- Holds the hoses to a drilling rig's boom cylinders where they leave the control console, so that the moving boom doesn't tug at the valves.
- It stands on the console's flat top plate, 6 mm thick, crosswise to the rig.
- Four hydraulic hoses, 22 mm across, come up through a slot in that plate, 166 mm long, 65 wide and parallel to the wall, 25 mm behind it and 22 in from the wall's outer end. They must turn level and pass through the wall forwards.
- Their bulkhead couplings take holes of 30 mm.
- Pull on the hoses: up to 1 kN in all.
- The rig's roof, when lowered for shipping, comes down to 159 mm above the console, just ahead of the wall: the back of its edge lies in the plane of the wall's front face. One of its lamps comes down to 88 mm above the console, 85 behind the wall, at the outermost hose.
- The boom's support, an upright plate, stands 10 mm ahead of the wall's inner 90 mm and rises 49 mm above the console. From it a rib, 30 mm thick, runs backward below the slot's inner end, 40 to 70 mm from the wall's inner end and 20 mm under the console's plate. On the rib's inner side a stiffener reaches 35 mm behind the wall.
- Stones and water from above. 60 a year.

Hoses that come up must turn before they can go forward, so the holes sit high: 119 mm above the console, 30 below the wall's top edge. The hoses can't make that turn by bending: at 22 mm across they want a radius of 90 mm at the very least, and in the slot a hose's middle is 79 mm behind the wall at most. So the couplings must be 90-degree elbows, from which the hoses hang 36 to 74 mm behind the wall, clear of the slot's edge and the lowered lamp. At 149 mm in all, the wall ends 10 mm below the lowered roof's edge, and the hoses pass under that edge. A wall of 159 would end level with it and leave no gap, either in height or ahead of the wall: a roof that sags or sits slightly too far back would land on it. The lower wall still has 15 mm of steel above the holes.

Five holes of 30 stand 45 apart, which leaves 15 mm of steel between them. The outer four are used and the inner one is spare. It lies past the slot's end, and a hose straight below it would run 6 mm into the support's rib. So before a fifth hose is fitted, the slot must grow by 50 mm, and the hose must come up on the rib's inner side, at least 50 mm behind the wall to clear the stiffener, with its elbow turned 4 degrees inward. The fourth hose would graze the rib by 1 mm, so its elbow must be turned 4 degrees outward. The row is 210 mm from edge to edge, and 20 mm more at each end makes the wall 250 wide.

The hoses' 1 kN at 119 mm bends the foot with 0.12 kN m / 4,170 mm³ = 29 MPa, so 10 mm plate is stiff enough without gussets. It is plain S355, laser-cut and welded along its foot: at the back over all 250 mm, in front only over the outer 160, because no torch gets in between the wall and the boom's support. The back weld is enough alone: 0.12 kN m / 10 mm = 12 kN, on a throat of 4 mm x 250 mm, gives 12 MPa. The upper corners are rounded to 15, because hoses and hands pass them.

The model, in build123d:

```python
"""Hose wall, drawn flat in the rig's measures: x runs to the right from the rig's middle, y is the height above the ground
(the console's top face is at 1856), and z runs backward from the wall's front face."""

from build123d import *

X, Y, Z = Vector(1, 0, 0), Vector(0, 1, 0), Vector(0, 0, 1)


def grid(us, vs):
    return [(u, v) for u in us for v in vs]


def aim(point, way):
    """A place at a point whose z axis is that way."""
    return Plane(point, x_dir=Y if abs(way.X) > 0.01 else X, z_dir=way).location


SHEET_T = 6
BRACKET_T = 10
CONSOLE_Z = (1380, 1850)
HOSE_WALL_Y = (-420, -170)
HOSE_PORTS = grid(range(-385, -195, 45), [1975])


def outline(corners):
    """A sketch through corners (u, v) or (u, v, radius); a plain number is a circle's diameter."""
    with BuildSketch(mode=Mode.PRIVATE) as sketch:
        if isinstance(corners, (int, float)):
            Circle(corners / 2)
        else:
            points = [c[:2] for c in corners]
            turn = sum(a[0] * b[1] - a[1] * b[0] for a, b in zip(points, points[1:] + points[:1]))
            Polygon(*(points if turn > 0 else points[::-1]), align=None)
            for u, v, radius in (c for c in corners if len(c) == 3 and c[2]):
                fillet(sketch.vertices().sort_by_distance((u, v, 0))[0], radius)
    return sketch.sketch


def bores(diameter, points, way, depth):
    with Locations(*(aim(p, way) for p in points)):
        Cylinder(diameter / 2, depth, align=(Align.CENTER, Align.CENTER, Align.MIN), mode=Mode.SUBTRACT)


def plate(corners, thickness, *holes, windows=()):
    """A flat plate on z = 0. A hole pattern is (diameter, spots); a window is an outline."""
    with BuildPart() as piece:
        extrude(outline(corners), thickness)
        for diameter, spots in holes:
            bores(diameter, spots, Z, thickness)
        if windows:
            extrude([outline(window).face() for window in windows], thickness, mode=Mode.SUBTRACT)
    return piece.part


(left, right), foot = HOSE_WALL_Y, CONSOLE_Z[1] + SHEET_T

result = plate([(left, foot), (right, foot), (right, 2005, 15), (left, 2005, 15)], BRACKET_T, (30, HOSE_PORTS))  # its top is 10 below the lowered roof's edge
```
